- The outer cheek of a track sprocket: it carries one edge of the rubber belt and closes the sprocket toward stones. Two per vehicle, 24 a year.
- Distances are from the belt's middle plane. The toothed core ends at 30 mm near its hub; its teeth end at 18 mm.
- It centres on a 49.9 mm steel barrel that ends at 43 mm.
- The belt's inner face runs at 102 mm radius. Its lugs reach 26 mm from the middle.
- The pockets between the teeth reach in to 68 mm radius and must shed mud sideways. It leaves through six 44 mm windows in the opposite cheek, each open to two pockets.
- Six M8 hexagon bolts on a 68 mm circle clamp it at the hub. Six M6 cap screws on a 160 mm circle tie it to the opposite cheek. Both sets tighten on steel tubes through the core, 12 mm outside for the M8 and 10 mm for the M6, which end at 30 mm.
- Belt load on this cheek: about 1.3 kN.
- It comes off for every belt change.

Because it comes off often, it is one light disc of 6061-T6 that slides over the barrel with a 50 mm bore. It is turned to 204 mm, the belt's running diameter. The inner face lies at 30 mm, which leaves the lugs 4 mm.

The rim is 16 mm wide, to bear the belt. Inside it the web is 13 mm thick and ends flush with the barrel at 43 mm.

The outside must stay closed, so mud gets room on the back instead. A ring channel 7 mm deep, from 46 to 72 mm radius, overlaps the bottoms of the pockets and lets mud move round behind the teeth. The web keeps 6 mm there.

The bolt holes are 9 mm, and lie nearer the middle than the channel, on full thickness. The M6 heads sink into 11 mm counterbores 5 mm deep, where stones hit them less.

The part in build123d (millimetres):

```python
"""Outer sprocket disc."""

import math
from build123d import *

CLEAR = {3: 3.4, 4: 4.5, 5: 5.5, 6: 6.6, 8: 9, 10: 11, 12: 13.5, 16: 16.5}
LEAD_IN = 0.5
SPROCKET_R = 102
SPROCKET_FACES = (30, 46)
POCKETS = 12
MUD_RECESS = (46, 72)
MUD_RECESS_DEPTH = 7
SPROCKET_BOLTS, BOLT_PCD, RIM_PCD, SPROCKET_RECESS, SPROCKET_RIM, RIM_SCREW_SINK = 6, 68, 160, 3, 6, 5
BARREL_D = 50


def circle(diameter, count, start=0):
    turns = [math.radians(start + 360 * k / count) for k in range(count)]
    return [(diameter / 2 * math.cos(a), diameter / 2 * math.sin(a)) for a in turns]


def outline(points, plane=Plane.XY, edge=0.0):
    """A closed sketch through (u, v) or (u, v, corner radius). Square outside corners off the axis are broken by edge."""
    spots = [Vector(p[0], p[1]) for p in points]
    sense = sum(a.cross(b).Z for a, b in zip(spots, spots[1:] + spots[:1]))
    path = []
    for k, here in enumerate(spots):
        before, after = (here - spots[k - 1]).normalized(), (spots[(k + 1) % len(spots)] - here).normalized()
        square = abs(before.dot(after)) < 1e-6 and before.cross(after).Z * sense > 0
        path += [here - before * edge, here + after * edge] if edge and square and here.X > 0 and len(points[k]) == 2 else [here]
    with BuildSketch(plane) as sketch:
        Polygon(*path, align=None)
        for point, spot in zip(points, spots):
            if len(point) > 2 and point[2]:
                fillet(sketch.vertices().sort_by_distance(spot)[0], point[2])
    return sketch.sketch


def half_section(points, edge=LEAD_IN):
    """The sketch of a turned piece through (radius, z), with its lead-ins."""
    return outline(points, Plane.XZ, edge)


def stepped(steps, start, bore=0.0):
    """Half section of a shaft or sleeve from (diameter, z of its end)."""
    points, z = [(bore / 2, start)], start
    for diameter, end in steps:
        points, z = points + [(diameter / 2, z), (diameter / 2, end)], end
    return points + [(bore / 2, z)]


def holes(points, diameter, plane=Plane.XY, depth=None):
    with Locations(*[plane.location * Pos(*p) for p in points]):
        Hole(diameter / 2, depth)


def ring_recess(radii, start, end):
    revolve(half_section(stepped([(2 * radii[1], end)], start, 2 * radii[0]), 0), Axis.Z, mode=Mode.SUBTRACT)


SPROCKET_WEB = SPROCKET_FACES[1] - SPROCKET_RECESS
HUB_BOLTS, RIM_SCREWS = circle(BOLT_PCD, SPROCKET_BOLTS, 30), circle(RIM_PCD, SPROCKET_BOLTS, 180 / POCKETS)


def sprocket_disc_section():
    (inner, outer), lip = SPROCKET_FACES, SPROCKET_R - SPROCKET_RIM
    return half_section([(BARREL_D / 2, inner), (SPROCKET_R, inner), (SPROCKET_R, outer), (lip, outer), (lip, SPROCKET_WEB), (BARREL_D / 2, SPROCKET_WEB)])


with BuildPart() as plate:
    revolve(sprocket_disc_section(), Axis.Z)
    ring_recess(MUD_RECESS, SPROCKET_FACES[0], SPROCKET_FACES[0] + MUD_RECESS_DEPTH)
    holes(HUB_BOLTS, CLEAR[8])
    with Locations(*[(x, y, SPROCKET_WEB) for x, y in RIM_SCREWS]):
        CounterBoreHole(CLEAR[6] / 2, 5.5, RIM_SCREW_SINK)

result = plate.part
```
